A servo motor's rotor is balanced by adding small amounts of putty at both ends, and this plate gives the putty its place. One sits at each end of the magnet-covered core, so 6,000 are needed a year.

The shaft's seat is 26.06 mm across and runs on 3 mm past each end of the core. The core is 44 mm across, and the magnets on it reach 50.4 mm. Fixed plastic parts of the winding stand round the plate at 26.1 mm radius. Behind the rear plate, 1.5 mm from its face, is the end of the fixed boss that holds the rear bearing; it is 48 mm across. The plate turns at 3,000 rpm and must not lead magnetic flux from one pole to the next.

Steel here would bridge neighbouring magnets at their ends, so the plate is aluminium, 6061-T6. A plain ring at 6,000 a year is turned and parted off the bar, then drilled; it needs no tooling of its own.

Its 26 mm bore presses on the seat with 0.06 mm of interference, and its 3 mm thickness fills the length that the seat offers. The outside is 48 mm: the plate overlaps the magnets' ends by about 2 mm all round and stays 2.1 mm away from the fixed winding parts.

Eight 3 mm holes on a 39 mm circle give the putty something to key into, so it does not depend on sticking to a flat face. They lie far out, where a little putty corrects most. On the rear plate the putty may stand at most 1 mm proud of the face, which leaves 0.5 mm to the bearing's boss; a thicker lump could rub there and break loose. The edges are chamfered 0.5 mm, which also leads the bore onto the shaft.

The model, in FreeCAD:

```python
"""Balancing plate. Its ring of holes takes the balancing putty."""

import math

import FreeCAD as App
import Part
from FreeCAD import Vector

LEAD_IN = 0.5
POLES = 8
CORE_BORE = 26
PLATE_D, PLATE_T, PLATE_HOLE_D, PLATE_HOLE_AT = 48, 3, 3, 19.5


plate = Part.makeCylinder(PLATE_D / 2, PLATE_T).cut(Part.makeCylinder(CORE_BORE / 2, PLATE_T))
plate = plate.makeChamfer(LEAD_IN, [e for e in plate.Edges if isinstance(e.Curve, Part.Circle)])

holes = []
for i in range(POLES):
    angle = 2 * math.pi * i / POLES
    at = Vector(PLATE_HOLE_AT * math.cos(angle), PLATE_HOLE_AT * math.sin(angle), -1)
    holes.append(Part.makeCylinder(PLATE_HOLE_D / 2, PLATE_T + 2, at))
plate = plate.cut(holes)

result = plate
Part.show(result)
```
